The face half of a robot's head meets the rear half at an upright seam through the tilt axis, where both are 278 mm wide and reach from 61 mm below the axis to 135 above. All heights here are from that axis and depths forward from the seam. An 8 inch display, 184 × 114 mm, is centred 55 mm up, just behind the face, which lies 105 mm forward; a bracket holds the face from behind by four screws at ±102 mm across, 15 and 95 mm up.

The neck is 64 mm deep and widens to a 120 mm wide barrel around the axis, while the head tilts 15 degrees down and 40 up. Each ear's spigot, 20 × 19.6 mm, is caught in the seam 40 mm up, and a cap on top needs two M3 screws at ±44 mm and a cable way, 46 mm forward. Visitors may push the head with 100 N. Tooling money is scarce for 100 heads a year.

At 100 a year a cheap forming tool beats a mould, so this is vacuum-formed ABS, 2.5 mm thick, then routed and drilled. The sides, top and chin close in by nearly 3 degrees or more toward the face, which lets the shell leave its tool.

The face opening is 174 × 108 mm, so the display's border stays hidden by 5 and 3 mm. No screws show in the face: its four fixings end in plugs bonded behind it.

The slot for the neck is 124 mm wide, 2 mm more on each side than the barrel. With the head 15 degrees down, the neck's front comes to about 49 mm from the seam at chin height; the slot runs 54 mm forward.

Notches in the rim, 21 mm high and 10.1 mm deep, make half of each ear's hole. The top has two countersunk M3 holes and a 12 mm hole for the cable, all under the cap.

The part in CadQuery (millimetres):

```python
"""Head front: x across, y up from the tilt axis, z forward from the seam."""

import math
import cadquery as cq

SHELL = 2.5
GLUE = 0.1
CLEAR = {3: 3.4, 4: 4.5, 5: 5.5, 6: 6.6}  # clearance holes
SINK = 2.24  # a countersunk head's diameter, in thread diameters (ISO 10642)
SIDES = (-1, 1)  # left and right, as a visitor sees them
HEAD_FRONT = [(0, 139, -61, 135, 3.7), (35, 137, -59, 133, 3.7), (65, 133, -52, 131, 3.8), (86, 128, -39, 130, 4), (105, 121, -24, 129, 4.3)]
HEAD_EDGE = 5.5
FACE_Y = 55
FACE_OPENING = (174, 108)
NECK_SLOT = 124
NECK_SLOT_FRONT = (54, -29)
EAR_Y = 40
EAR_SPIGOT = 20
EAR_NOTCH = (EAR_SPIGOT + 1, -12, 12, EAR_SPIGOT / 2 + GLUE)  # width, reach to each side of the wall, depth
CROWN_Z = 46
CROWN_SCREW_X = 44
CROWN_LEAD = 12
BARREL_R = 60
CROWN_SEAT = 129


def section(z, half, low, high, n, mid):
    """The outline across Z at z: half wide to each side at height mid, low to high. n: 2 an ellipse, 6 nearly square."""
    edges = []
    for rise in (high - mid, low - mid):
        fine = []
        for k in range(401):
            t = k * math.pi / 400
            up = abs(math.sin(t)) ** (2 / n) if 0 < k < 400 else 0
            across = math.copysign(abs(math.cos(t)) ** (2 / n), math.cos(t))
            fine.append(cq.Vector(half * across, mid + rise * up, z))
        run = [0]
        for a, b in zip(fine, fine[1:]):
            run.append(run[-1] + (b - a).Length)
        points = [fine[0]]
        for k in range(1, 12):
            s = run[-1] * k / 12
            i = sum(r <= s for r in run) - 1
            points.append(fine[i] + (fine[i + 1] - fine[i]) * ((s - run[i]) / (run[i + 1] - run[i])))
        points.append(fine[-1])
        ways = [cq.Vector(0, math.copysign(run[-1] / 12, way * rise), 0) for way in (1, -1)]
        edges.append(cq.Edge.makeSpline(points, tangents=ways, parameters=list(range(13)), scale=False))
    return cq.Wire.assembleEdges(edges)


def even(rows, count=20):
    """Rows at even steps, on curves that pass through the given ones and never overshoot them: a loft through uneven sections bulges."""
    steps = [math.hypot(b[0] - a[0], max(abs(v - u) for u, v in zip(a[1:4], b[1:4]))) for a, b in zip(rows, rows[1:])]
    rates = [[(v - u) / h for u, v in zip(a, b)] for a, b, h in zip(rows, rows[1:], steps)]
    slopes = [rates[0], *([2 * p * q / (p + q) if p * q > 0 else 0 for p, q in zip(a, b)] for a, b in zip(rates, rates[1:])), rates[-1]]
    out = []
    for i in range(count):
        s, k = i * sum(steps) / (count - 1), 0
        while k < len(steps) - 1 and s > steps[k]:
            s, k = s - steps[k], k + 1
        t, h = s / steps[k], steps[k]
        out.append([(1 + 2 * t) * (1 - t) ** 2 * a + t * (1 - t) ** 2 * h * p + t * t * (3 - 2 * t) * b + t * t * (t - 1) * h * q for a, b, p, q in zip(rows[k], rows[k + 1], slopes[k], slopes[k + 1])])
    return out


def inset(rows, wall):
    """The rows moved in by wall, measured square to the surface."""
    out = []
    for k, (z, half, low, high, n, mid) in enumerate(rows):
        a, b = rows[max(k - 1, 0)], rows[min(k + 1, len(rows) - 1)]
        side, under, over = (wall * math.hypot(1, (b[i] - a[i]) / (b[0] - a[0])) for i in (1, 2, 3))
        out.append((z, half - side, low + under, high - over, n, mid))
    return out


def notch(wide, low, high, deep):
    """An opening in a shell's rim, wide along x, from y = low to high."""
    return cq.Workplane("XY", origin=(-wide / 2, low, -1)).box(wide, high - low, deep + 1, centered=False)


FACE_Z = HEAD_FRONT[-1][0]


def head_body(wall=0):
    """Half the head or, with wall, the room in it, which runs past the seam. The room is a little fuller, so that the wall stays even at the corners."""
    rows = HEAD_FRONT
    if wall:
        rows = [[2 * a - b for a, b in zip(*rows[:2])], *rows]
    rows = [(z, w, low, high, n + wall / 40, (low + high) / 2) for z, w, low, high, n in rows]
    if wall:
        rows = inset(rows, wall)
    half = cq.Workplane(obj=cq.Solid.makeLoft([section(*r) for r in even(rows)]))
    if wall:
        half = half.cut(cq.Workplane("XY", origin=(0, 0, FACE_Z - wall)).box(400, 400, 20, centered=(True, True, False)))
    return half.faces(">Z").edges().fillet(HEAD_EDGE - wall)


def head_shell():
    """As formed, with the slot for the neck and half a hole for each ear."""
    deep, lip = NECK_SLOT_FRONT
    shell = head_body().cut(head_body(SHELL)).cut(notch(NECK_SLOT, -2 * BARREL_R, lip, deep))
    ear = notch(*EAR_NOTCH).rotate((0, 0, 0), (0, 0, 1), 90)
    for s in SIDES:
        shell = shell.cut(ear.translate((s * HEAD_FRONT[0][1], EAR_Y, 0)))
    return shell


face_opening = (
    cq.Workplane("XY", origin=(0, FACE_Y, FACE_Z - SHELL - 1))
    .rect(*FACE_OPENING)
    .extrude(SHELL + 2)
    .edges("|Z")
    .fillet(4)
)
crown = cq.Workplane("XZ", origin=(0, CROWN_SEAT, CROWN_Z))

result = (
    head_shell()
    .cut(face_opening)
    .copyWorkplane(crown)
    .pushPoints([(s * CROWN_SCREW_X, 0) for s in SIDES])
    .cskHole(CLEAR[3], SINK * 3, 90, depth=8)
    .copyWorkplane(crown)
    .pushPoints([(0, 0)])
    .hole(CROWN_LEAD, depth=8)
)
```
